The drives of an underwater gripper, up to 31.2 mm in diameter, sit dry in this housing at depths to 50 m. A cap closes each end, 260 mm apart from rim to rim. From its rim each cap's spigot is 33.7 mm for 7.3 mm, then tapers to 32.4 mm and ends at 20 mm; two O-rings of 2 mm cord lie between 10.8 and 18 mm and want a 32.5 mm bore. Three M3 threads stand radially, 4 mm from the rim, at 90°, 210° and 330°, and pass on the wrist's 1 N·m. Two clamps for 38.1 mm hold it outside. One goes into each of 30 vehicles a year, and the drives are slid in from behind.

Stock aluminium tube of 1½ inch has the 38.1 mm that the clamps want and a bore of 31.75 mm, just enough for drives of 31.2 mm. So only the ends are machined: faced, then bored to 32.5 mm for 21 mm, which covers the spigot.

Screw holes would cut the O-rings as they slide past. I therefore bore the first 7.5 mm to 33.8 mm and put the 3.4 mm holes there. A fitted ring stands about 33.4 mm across, so it passes the holes without touching. Behind them a 20° cone squeezes it down to the seal bore. The holes are deburred inside.

The wall is thinnest at the mouth, 2.15 mm, but the screw holes let the sea in there, so it presses from both sides. From the O-rings inward the wall is at least 2.8 mm, and at 0.5 MPa its hoop stress is 0.5 × 38.1 / (2 × 2.8) = 3.4 MPa. The wrist's 1 N·m puts 1 / (3 × 0.0169) = 20 N on each screw where cap and tube meet, 16.9 mm from the axis. Black anodising protects it from the sea.

The model, in OpenSCAD:

```openscad
// Arm tube.

$fn = 96;

CLEAR_3 = 3.4;  // clearance hole for an M3 screw

// how much wider than its seal bore a screwed tube's mouth is, its length, and the cone behind it
MOUTH = 1.3;
MOUTH_L = 7.5;
LEAD_IN = 1.8;

CAP_SPIGOT = 20;
CAP_SCREW_Z = -4;
ARM_D = 38.1;
ARM_L = 260;
ARM_BORE = 32.5;
ARM_SCREWS = [90, 210, 330];
ARM_STOCK_BORE = 31.75;

OUTER_CHAMFER = 0.4;
MOUTH_CHAMFER = 0.3;

// Stock tube from z = 0 down, with a seal bore and a 20 degree lead-in at each end.
// Where screws hold the caps, their holes lie in a wider mouth, which the O-rings pass without touching.
module sealed_tube(d, stock_bore, bore, length, deep) {
    mouth_r = (bore + MOUTH) / 2;

    // One end as [radius, z], from the outside to the stock bore
    end = [
        [d / 2, -OUTER_CHAMFER],
        [d / 2 - OUTER_CHAMFER, 0],
        [mouth_r + MOUTH_CHAMFER, 0],
        [mouth_r, -MOUTH_CHAMFER],
        [mouth_r, -MOUTH_L],
        [bore / 2, -MOUTH_L - LEAD_IN],
        [bore / 2, -deep],
        [stock_bore / 2, -deep - 0.5]
    ];
    far_end = [for (i = [len(end) - 1 : -1 : 0]) [end[i][0], -length - end[i][1]]];

    rotate_extrude()
        polygon(concat(end, far_end));
}

// Radial screw holes at the front and the back of a tube, drilled inwards from radius r.
module end_screws(angles, r, length, d, depth) {
    for (z = [CAP_SCREW_Z, -length - CAP_SCREW_Z], a = angles)
        rotate([0, 0, a])
            translate([r, 0, z])
                rotate([0, -90, 0])
                    cylinder(d = d, h = depth);
}

difference() {
    sealed_tube(ARM_D, ARM_STOCK_BORE, ARM_BORE, ARM_L, CAP_SPIGOT + 1);
    end_screws(ARM_SCREWS, ARM_D / 2 + 1, ARM_L, CLEAR_3, 6);
}
```
